- Joins two pistons of an air cylinder and leads air from behind the rear one to behind the front one. 3,000 a year.
- Datum: its front end, which clamps the front piston; rearward is positive.
- Front: an M8 x 1 stud projects 10.1 mm into it, tightened to 10 N m.
- Rear: the rear piston seats at 75.1 mm. It is 6.4 mm thick with an 8 mm bore and two small O-rings, and is held by an M8 x 1 nut 6.8 mm high at 7 N m.
- A lip seal for a 12 mm rod runs on it between 21.3 and 66 mm.
- With the rod drawn in, the air must come out between 3.3 and 21.3 mm, into a 16 mm well.
- The rear piston pushes with about 1,260 N at 10 bar.
- A spanner has to hold it during assembly.

The seal's track splits the rod: from 21.3 to 66 mm it must be smooth, so every interruption goes in front. The cross hole, 3 mm, is at 16 mm, and the 10 mm spanner flats run from 13 to 19 mm round it. That is beyond the 12.5 mm of internal thread and 2.3 mm short of the seal.

A 7 mm drill from the front goes 60 mm deep and also makes the tapping hole for M8 x 1. From the rear a 3.5 mm drill meets it. Both stay under ten diameters, where ordinary drills still run true.

The smaller bore leaves metal in the rear stub. With 29.6 mm2 left in the M8 thread, the nut's 4.4 kN makes about 150 MPa.

The rod is stainless 303 bar, turned, drilled, milled and ground centreless to 11.95 mm. A 1 mm taper at the rear shoulder leads the seal on.

CAD program (OpenSCAD, mm):

```openscad
/*
Connecting rod. Hollow: it leads the advance air to the back of the front piston. A spanner on its flats tightens it.

Here z = 0 is the shoulder for the rear piston and z points to the front; the brief's datum, the front end, is at z = TUBE_L.
*/

$fn = 96;

BARREL_L = 60.5;
PLATE_L = 21;
EDGE = 0.3;
AIR_D = 3;
HALF_L = 5.2;
DISH_DEPTH = 2;
WEB = 2 * (HALF_L - DISH_DEPTH);
ROD_D = 16;
FLATS_L = 6;
ROD_PLAY = 0.05;
STUB_D = 8;
STUB_PLAY = 0.03;
STUB_SEAT = 5.4;
STUB_EDGE = 0.7;
STUB_CREST = 7.95;  // the major diameter of M8 x 1 - 6g, so that the pistons slide over it
REAR_STUB_L = 15;
TUBE_D = 12;
TUBE_BORE = 7;
TUBE_BORE_L = 60;
STUB_BORE = 3.5;
// flats and cross hole never reach the lip seal
TUBE_TAP_L = 12.5;
CROSS_AT = 16;
TUBE_LEAD = 1;
TUBE_AF = 10;
STAGE = BARREL_L + PLATE_L;
TUBE_L = STAGE - WEB;
POINT = tan(31) / 2;  // length of a drill's point for each mm of its diameter

// Revolves an outline of (diameter, z) points about z.
module turned(points) {
    rotate_extrude()
        polygon([for (p = points) [p[0] / 2, p[1]]]);
}

// The outline of a piston's seat and the M8 x 1 beyond it; the shoulder is at z = 0.
function stub(length) = [
    [STUB_CREST - 2 * STUB_EDGE, -length],
    [STUB_CREST, STUB_EDGE - length],
    [STUB_CREST, -STUB_SEAT],
    [STUB_D - STUB_PLAY, EDGE - STUB_SEAT],
    [STUB_D - STUB_PLAY, 0],
];

// The cutter for two spanner flats, from z upward.
module flats(af, z) {
    y = (af + ROD_D) / 2;
    for (side = [1, -1])
        translate([0, side * y, z + FLATS_L / 2])
            cube([ROD_D, ROD_D, FLATS_L], center = true);
}

d = TUBE_D - ROD_PLAY;
bore_end = TUBE_L - TUBE_BORE_L;

module cross_hole() {
    translate([0, 0, TUBE_L - CROSS_AT])
        rotate([90, 0, 0])
            cylinder(d = AIR_D, h = 2 * TUBE_D, center = true);
}

module rod() {
    difference() {
        turned(concat(
            [[STUB_BORE, -REAR_STUB_L]],
            stub(REAR_STUB_L),
            [
                [d - 2 * EDGE, 0],
                [d, TUBE_LEAD],
                [d, TUBE_L - EDGE],
                [d - 2 * EDGE, TUBE_L],
                [STUB_D, TUBE_L],
                [STUB_D, TUBE_L - TUBE_TAP_L],
                [TUBE_BORE, TUBE_L - TUBE_TAP_L],
                [TUBE_BORE, bore_end],
                [STUB_BORE, bore_end - POINT * (TUBE_BORE - STUB_BORE)],
            ]
        ));
        flats(TUBE_AF, TUBE_L - CROSS_AT - FLATS_L / 2);
        cross_hole();
    }
}

rod();
```
